Between a motor's iron core and its circuit board sits this part. It keeps the windings off the iron at that end, guides their ends and places the board. Measure from the core's end face and the axis.

The core has nine teeth, 2.7 mm wide, with slots from 7.5 to 12.6 mm along each tooth, 2.2 mm openings between the teeth's shoes and a 27.2 mm rim. Paper 0.25 mm thick lines the slots but stops 0.65 mm short of the face. Through the middle runs a 12.5 mm neck with a flat 5.7 mm off axis, in line with one tooth. Each tooth gets 30 turns of 0.44 mm wire, wound at 8 N. The board, 1 mm thick, lies 3.15 mm away. At 7.4 mm radius it has a hole 7 degrees either side of every tooth for the coil ends, and 1.1 mm locating holes 60, 180 and 260 degrees anticlockwise from the flat, seen from the core. Allow for 155 C. Quantity: 3,000 a year.

The wire presses on this part at 155 C, so it is moulded in PPS-GF40. The mould parts at the core's face; collar, bridges and the walls' sides and outer faces have 1 degree of draft. The walls' inner faces, the notches' inner ends, the pegs and the skirts are drawn straight. Before the mould is made, they must get 1 degree too, which takes at most 0.03 mm off each side.

Over each tooth lies a 0.85 mm bridge with 0.55 mm edge radii, so the wire doesn't bend sharply. A wall 1.7 mm high on each shoe keeps the coil from sliding outward. Skirts 0.25 mm thick reach 0.6 mm into the slots and cover the iron there, up to a 0.05 mm seam at the paper.

The collar is 3.15 mm high and carries the board. Eighteen notches, 0.9 mm deep, hold the coil ends over their holes. Three 1 mm pegs stand at the collar's corners, behind slots, where it is widest. They are unevenly spaced, so the board fits one way only. A flat in the bore, with 0.15 mm of play, turns the part to match the core.

The part in FreeCAD (millimetres):

```python
"""Board insulator."""

import math
import FreeCAD as App
import Part
from FreeCAD import Vector

LUG_H = 4.5
TUBE_FLAT = 5.7  # from the axis to the flat that keys the core and the board's insulator
EDGE = 0.2
TEETH = 9
CORE_D = 27.2
CORE_Z = 8.8  # the core's end face; this, LUG_H and BOARD_Z are heights above the motor's mounting face
TOOTH_W = 2.7
YOKE_R, SHOE_R = 7.5, 12.6  # the slots lie between these
SLOT_R = 0.15
INSULATOR_D, INSULATOR_BORE, INSULATOR_T, INSULATOR_DRAFT = 26.9, 13, 0.85, 1
INSULATOR_R = 0.55  # the edges that the wire bends round
FLANK_W, FLANK_H = 6.6, 1.7  # the low wall on each tooth that keeps its coil in
SKIRT_T, SKIRT_PLAY, SKIRT_L = 0.25, 0.02, 0.6  # the liner is as thick
NOTCH_ROOT_W, NOTCH_W, NOTCH_DEPTH = 0.6, 1, 0.9  # each holds a coil's end over its hole in the board
PEGS, PEG_D, PEG_H = (60, 180, 260), 1, 0.9  # unevenly spaced, so that the board goes on one way only
KEY_PLAY = 0.15  # at the tube's flat
LINING = SKIRT_PLAY + SKIRT_T
TAIL_R, TAIL_ANGLE = 7.4, 7  # the board's holes for the coil's ends: their radius, and their angle either side of each tooth
BOARD_T = 1
EAR_GLUE = 0.15  # the glue under the board
BOARD_Z = LUG_H + EAR_GLUE
BOARD_TOP_Z = BOARD_Z + BOARD_T
Z_AXIS = Vector(0, 0, 1)


def polar(r, angle):
    return r * math.cos(math.radians(angle)), r * math.sin(math.radians(angle))


def prism(points, along):
    return Part.Face(Part.makePolygon([*points, points[0]])).extrude(along)


def around(shape, start=0):
    """One copy of the shape for each tooth."""
    return [shape.rotated(Vector(0, 0, 0), Z_AXIS, start + i * 360 / TEETH) for i in range(TEETH)]


def drafted_block(bottom, top, height):
    """A wide block whose +x face leans from one distance off the axis to another."""
    back, side = -CORE_D / 2, -CORE_D / 2
    profile = [Vector(back, side, 0), Vector(bottom, side, 0), Vector(top, side, height), Vector(back, side, height)]
    return prism(profile, Vector(0, CORE_D, 0))


def slot_side(inset, tip):
    """One side of the winding slot about +x, from its bottom along the tooth to the shoe's tip, so far clear of the iron."""
    yoke, tooth, shoe = YOKE_R + inset, TOOTH_W / 2 + inset, SHOE_R - inset
    corners = [(yoke, yoke * math.tan(math.pi / TEETH)), (yoke, tooth), (shoe, tooth), (shoe, tip)]
    turn = App.Rotation(Z_AXIS, 180 / TEETH)
    return [tuple(turn.multVec(Vector(along, -across, 0)))[:2] for along, across in corners]


def both_sides(side):
    return [*side, *[(x, -y) for x, y in reversed(side[1:])]]


def lining(length):
    """A thin wall round the inside of one slot, open between the shoes."""
    outer, inner = (both_sides(slot_side(inset, FLANK_W / 2)) for inset in (SKIRT_PLAY, LINING))
    outline = [*outer[4:], *outer[:4], *reversed(inner[4:] + inner[:4])]
    wall = prism([Vector(x, y, 0) for x, y in outline], Vector(0, 0, -length))
    corners = [e for e in wall.Edges
               if any(math.dist((e.CenterOfMass.x, abs(e.CenterOfMass.y)), corner) < 0.01 for corner in outer[:3])]
    return wall.makeFillet(SLOT_R, corners)


def insulator(collar_h, keyed=False):
    """Takes the wire round the teeth's edges, between a collar on the yoke and a wall on each shoe. Its origin lies on the core's end."""
    slope = math.tan(math.radians(INSULATOR_DRAFT))
    bars = []
    for start, width, height, radius in ((YOKE_R, TOOTH_W + 2 * LINING, INSULATOR_T, INSULATOR_R), (SHOE_R - LINING, FLANK_W, FLANK_H, INSULATOR_T + EDGE)):
        top_w = width - 2 * height * slope
        across = [Vector(start, -width / 2, 0), Vector(start, width / 2, 0), Vector(start, top_w / 2, height), Vector(start, -top_w / 2, height)]
        bar = prism(across, Vector(CORE_D / 2 - start, 0, 0))
        long_top = [e for e in bar.Edges if e.CenterOfMass.z > height - 0.01 and abs(e.CenterOfMass.y) > 0.01]
        bars.append(bar.makeFillet(radius, long_top))
    rim = Part.makeCone(INSULATOR_D / 2, INSULATOR_D / 2 - FLANK_H * slope, FLANK_H)
    tooth = bars[0].fuse(bars[1]).common(rim).removeSplitter()

    apothem = YOKE_R + LINING
    sides = around(drafted_block(apothem, apothem - collar_h * slope, collar_h))
    collar = sides[0]
    for side in sides[1:]:
        collar = collar.common(side)
    bore = Part.makeCone(INSULATOR_BORE / 2, INSULATOR_BORE / 2 + collar_h * slope, collar_h)
    if keyed:
        flat = TUBE_FLAT + KEY_PLAY
        bore = bore.common(drafted_block(flat, flat + collar_h * slope, collar_h))
    cap = collar.cut(bore).multiFuse(around(tooth)).removeSplitter()
    return cap.multiFuse(around(lining(SKIRT_L), 180 / TEETH)).removeSplitter()


def make_board_insulator():
    """On the core's lower end, upside down. Its collar carries the board on three pegs, and the flat in its bore lines up with the core's."""
    collar_h = CORE_Z - BOARD_TOP_Z
    cap = insulator(collar_h, keyed=True)
    root_x, root_z = TAIL_R - NOTCH_ROOT_W / 2, collar_h - NOTCH_DEPTH
    notch = prism([
        Vector(root_x, -NOTCH_ROOT_W / 2, root_z),
        Vector(root_x, NOTCH_ROOT_W / 2, root_z),
        Vector(root_x, NOTCH_W / 2, collar_h),
        Vector(root_x, -NOTCH_W / 2, collar_h),
    ], Vector(2 * NOTCH_W, 0, 0))
    carrier = cap
    for side in (-1, 1):
        carrier = carrier.cut(around(notch, side * TAIL_ANGLE))
    peg = Part.makeCylinder(PEG_D / 2, PEG_H)
    peg = peg.makeChamfer(EDGE, [e for e in peg.Edges if e.CenterOfMass.z > PEG_H - 0.01])
    pegs = [peg.translated(Vector(*polar(TAIL_R, -angle), collar_h)) for angle in PEGS]
    return carrier.multiFuse(pegs).removeSplitter()


result = make_board_insulator()
Part.show(result)
```
